Upper half of a robot's right arm, which hugs foam balls. Datum: swing axis, at the face of the servo's horn; z up.

- Horn: M3 thread in the centre; four M2 studs on a 12 mm circle, 3 mm proud.
- Servo case below: keep above z 0 within 15 mm of the axis.
- Middle plate: 4 mm thick, top at z −6, with 6.6 mm holes. Two are 24 and 38 mm ahead of the axis. Two lie 22° and 55° round an inward bend of radius 48, which starts 68 mm ahead.
- Lower half: 2.9 mm thread-forming screws come up through those holes to z −1.
- Sponge hand: its stretchy 25 mm bore slips over the arm from 66° round the bend.
- Loads: 0.6 N·m at the horn; 5 N at the hand, 127 mm from the axis.
- Only one screw may show on top.
- 20 a year.

The studs carry the drive, so the lug is sized round them. It is 4.5 mm thick, and their holes are 3.3 mm deep, which leaves a closed skin of 1.2 mm. Only the centre screw shows. At stall each stud pushes with 600 / (4 × 6) = 25 N, or about 4 MPa on the plastic.

From 24 mm ahead of the axis the arm is a hollow shell with 1.6 mm walls, which keeps weight off the servo. It widens from 17 mm at the pivot to 24 mm at the bend and ends 74° round it, just inside the hand. A flange 3 × 3 mm stiffens the edge that meets the middle plate.

Four spigots, 6 mm across, enter the plate's holes and locate it. The screws bite through them into bosses.

It is printed in PETG on its top face, so the arm bends along the layers. The flange then juts out 3 mm, at a height of 7.5 mm above the bed, and is printed on supports. The stud holes are drilled afterwards.

The model, in build123d:

```python
"""Right arm top. The horn's face, which is z 0 in the brief, is at z = 10.5 here. The arm heads toward -y; the core is the middle plate."""

import functools
import math
from build123d import *

RIGHT, LEFT = SIDES = (1, -1)  # the +x and the -x side; ahead is -y
Z = Vector(0, 0, 1)
LEAD = 0.4
PLAY = 0.3
SEAM_GAP = 0.5
M3_CLEAR = 3.4
PILOT_29 = 2.3
PEG_D = 4
PEG_H = 2.6
HORN_UNDER = 0.5
HORN_TOP = 2.5
HORN_PCD, HORN_HOLE, STUD_L = 12, 2.05, 5  # the disc horn's four M2 holes, the drilled holes that meet them, and the arm's drive studs
HORN_RING = [(HORN_PCD / 2, 0), (0, HORN_PCD / 2), (-HORN_PCD / 2, 0), (0, -HORN_PCD / 2)]
STUD_SEAT = HORN_UNDER + STUD_L + PLAY - HORN_TOP
SWING_TOP = 8
ARM_TOP, ARM_HALF_T, CORE_T, ARM_WALL, ARM_EDGE = 15, 10.5, 4, 1.6, 2
ARM_EDGE_CUT = 0.6  # the rounded edge leaves the bed at 45 degrees
ARM_ROOT_R, ARM_HALF_W, ARM_STRAIGHT, ELBOW_R = 8.5, 12, 68, 48
ARM_BEND = 74
ARM_START = 15
FLANGE_START = 22
FLANGE_W = 3
FLANGE_T = 3
THUMB = [(0, -2), (-9, -6), (-14, -16), (-9, -26), (0, -26)]  # the pointed tab beside the root
SLIT, SLIT_BEND, SLIT_OUT = (7, 1.6), 5, 5
LINK_SCREWS, ELBOW_SCREWS, ARM_BOSS_D, SPIGOT_D = (24, 38), (22, 55), 8, 6  # along the arm, and degrees round the elbow
CORE_TOP = ARM_TOP - ARM_HALF_T
CORE_BOTTOM = CORE_TOP - CORE_T


def block(x, y, z, mode=Mode.ADD):
    """A box between the limits given on each axis."""
    with Locations((min(x), min(y), min(z))):
        Box(*(max(span) - min(span) for span in (x, y, z)), align=Align.MIN, mode=mode)


def both(half):
    return -half, half


def polar(radius, angle):
    return radius * math.cos(math.radians(angle)), radius * math.sin(math.radians(angle))


def seat(at, out):
    """The place of a screw, insert or ring whose +z points that way."""
    return Plane(at, z_dir=out).location


def rod(at, along, d, length, mode=Mode.ADD):
    with Locations(seat(at, along)):
        Cylinder(d / 2, length, align=(Align.CENTER, Align.CENTER, Align.MIN), mode=mode)


def hole(at, along, d, depth, lead=0):
    """A hole from its mouth inward, with a lead-in or countersink of that depth."""
    rod(at, along, d, depth, Mode.SUBTRACT)
    if lead:
        with Locations(seat(at, along)):
            Cone(d / 2 + lead, d / 2, lead, align=(Align.CENTER, Align.CENTER, Align.MIN), mode=Mode.SUBTRACT)


def peg(at, along, d=PEG_D, length=PEG_H):
    """A pilot with a lead-in at its tip."""
    rod(at, along, d, length - LEAD)
    with Locations(seat(Vector(at) + along * (length - LEAD), along)):
        Cone(d / 2, d / 2 - LEAD, LEAD, align=(Align.CENTER, Align.CENTER, Align.MIN))


def round_elbow(angle, out=0):
    """A point on the right arm's bend."""
    x, y = polar(ELBOW_R + out, -angle)
    return x - ELBOW_R, y - ARM_STRAIGHT


ARM_SCREWS = [(0, -along) for along in LINK_SCREWS] + [round_elbow(angle) for angle in ELBOW_SCREWS]


def arm_plan(grow=0, start=0, bend=ARM_BEND):
    """The right arm from above: it widens along the straight, then curves inward."""
    root, half = ARM_ROOT_R + grow, ARM_HALF_W + grow
    with BuildSketch() as plan:
        with BuildLine():
            for s in SIDES:
                Line((s * root, 0), round_elbow(0, s * half))
                ThreePointArc(*(round_elbow(angle, s * half) for angle in (0, bend / 2, bend)))
            Line(round_elbow(bend, half), round_elbow(bend, -half))
            ThreePointArc((-root, 0), (0, root), (root, 0))
        make_face()
        fillet(plan.vertices().sort_by_distance((*round_elbow(bend), 0))[:2], ARM_EDGE + 1)
        if start:
            with Locations((0, 0)):
                Rectangle(2 * ELBOW_R, 2 * start, mode=Mode.SUBTRACT)
    return plan.sketch


def arm_shell(split, way, plan):
    """A hollow half of the arm with its flange and bosses, from the core's face outward."""
    face = Pos(0, 0, split)
    with BuildPart() as shell:
        extrude(face * plan, ARM_HALF_T + ARM_EDGE_CUT, way)
        fillet(shell.faces().sort_by(Axis((0, 0, 0), way))[-1].edges(), ARM_EDGE)
        extrude(face * Pos(way * ARM_HALF_T) * plan, ARM_EDGE, way, mode=Mode.SUBTRACT)
        extrude(face * arm_plan(FLANGE_W, FLANGE_START), FLANGE_T, way)
        extrude(face * arm_plan(-ARM_WALL, LINK_SCREWS[0], ARM_BEND - 2), ARM_HALF_T - ARM_WALL, way, mode=Mode.SUBTRACT)
        for x, y in ARM_SCREWS:
            rod((x, y, split), way, ARM_BOSS_D + 2, ARM_HALF_T - 1)
    return shell.part


@functools.cache
def make_right_arm_top():
    lug = SWING_TOP + HORN_TOP
    shell = arm_shell(CORE_TOP, Z, arm_plan())
    with BuildPart() as top:
        add(shell)
        with BuildSketch(Plane.XY.offset(lug)) as thumb:
            Polygon(*THUMB, align=None)
            fillet(thumb.vertices(), 1.5)
        extrude(amount=ARM_TOP - lug)
        block(both(ELBOW_R), both(ARM_START), (CORE_TOP, lug), Mode.SUBTRACT)
        for x, y in HORN_RING:  # the horn's four studs drive the arm
            hole((x, y, lug), Z, HORN_HOLE, STUD_SEAT, PLAY)
        hole((0, 0, ARM_TOP), -Z, M3_CLEAR, ARM_HALF_T)
        with BuildSketch(Plane.XY.offset(ARM_TOP)):
            with Locations(round_elbow(SLIT_BEND, SLIT_OUT)):
                Rectangle(*SLIT, rotation=-SLIT_BEND)
        extrude(amount=-ARM_WALL, mode=Mode.SUBTRACT)
        # Spigots locate the core
        for x, y in ARM_SCREWS:
            peg((x, y, CORE_TOP), -Z, SPIGOT_D, CORE_T - SEAM_GAP)
            hole((x, y, CORE_BOTTOM), Z, PILOT_29, 11)
    return top.part


result = make_right_arm_top()
```
